On a gel tank run at up to 150 V, this part holds a lead's socket on the lid and guides it over a fixed pin. Heights count from the lid plate's upper face; the plate is 3 mm thick with an 11.1 mm hole. With the lid closed, the pin's tip is at 15.85 mm; the pin is 3.9 mm thick, its spring 4.3 mm, and the hexagon at its foot ends at -6.15 mm. The socket has an M10 x 1 barrel 6 mm long under a 14.5 mm flange, and its live contact starts 0.5 mm up inside the barrel. The contact must leave the pin within 8 mm of lift, and a finger mustn't reach it with the lid off. The lid's raised lip is 11 mm from the axis. Some 600 a year.

The lift sets the height. A body 14 mm high puts the contact's mouth at 14 - 6 + 0.5 = 8.5 mm, so the pin reaches 7.35 mm into it and parts just inside the 8 mm allowed.

Below, an 11 mm spigot fills the plate's hole, and a tapered nose goes 2.5 mm further, ending 0.65 mm above the pin's hexagon. The contact then lies 14 mm above the nose's end, behind a 4.3 mm bore and out of any finger's reach. A 5.6 mm countersunk mouth catches the pin.

I turn it from white acrylic rod, which insulates and cements to an acrylic lid. At 17 mm across it carries the socket's flange and keeps 2.5 mm from the lip. The M10 x 1 thread is 7.5 mm deep for a 6 mm barrel, with the core drilled to 9 mm so that the tap can run out.

CAD program (build123d, mm):

```python
"""Collar."""

from build123d import *

SHEET = 3
EDGE = 0.6                          # chamfer on turned pieces
UP = (Align.CENTER, Align.CENTER, Align.MIN)
DOWN = (Align.CENTER, Align.CENTER, Align.MAX)
COLLAR_D, COLLAR_H, NOSE_D, NOSE_H = 17, 14, 7, 2.5
SPIGOT_D, GUIDE_D, GUIDE_MOUTH = 11, 4.3, 5.6   # the guides keep the lid within 3 degrees until the pins part
SOCKET_THREAD = 10
SOCKET_PITCH = 1
BARREL_TAP = 7.5
BARREL_DRILL = 9

with BuildPart() as collar:
    Cylinder(COLLAR_D / 2, COLLAR_H, align=UP)
    chamfer(collar.edges().sort_by(Axis.Z)[-1], EDGE)
    Cylinder(SPIGOT_D / 2, SHEET, align=DOWN)
    with Locations((0, 0, -SHEET)):
        Cone(NOSE_D / 2, SPIGOT_D / 2, NOSE_H, align=DOWN)
    with Locations((0, 0, COLLAR_H)):
        Hole(SOCKET_THREAD / 2, BARREL_TAP)
        Hole((SOCKET_THREAD - SOCKET_PITCH) / 2, BARREL_DRILL)
    with Locations(Location((0, 0, -SHEET - NOSE_H), (180, 0, 0))):
        CounterSinkHole(GUIDE_D / 2, GUIDE_MOUTH / 2, counter_sink_angle=90)

result = collar.part
```
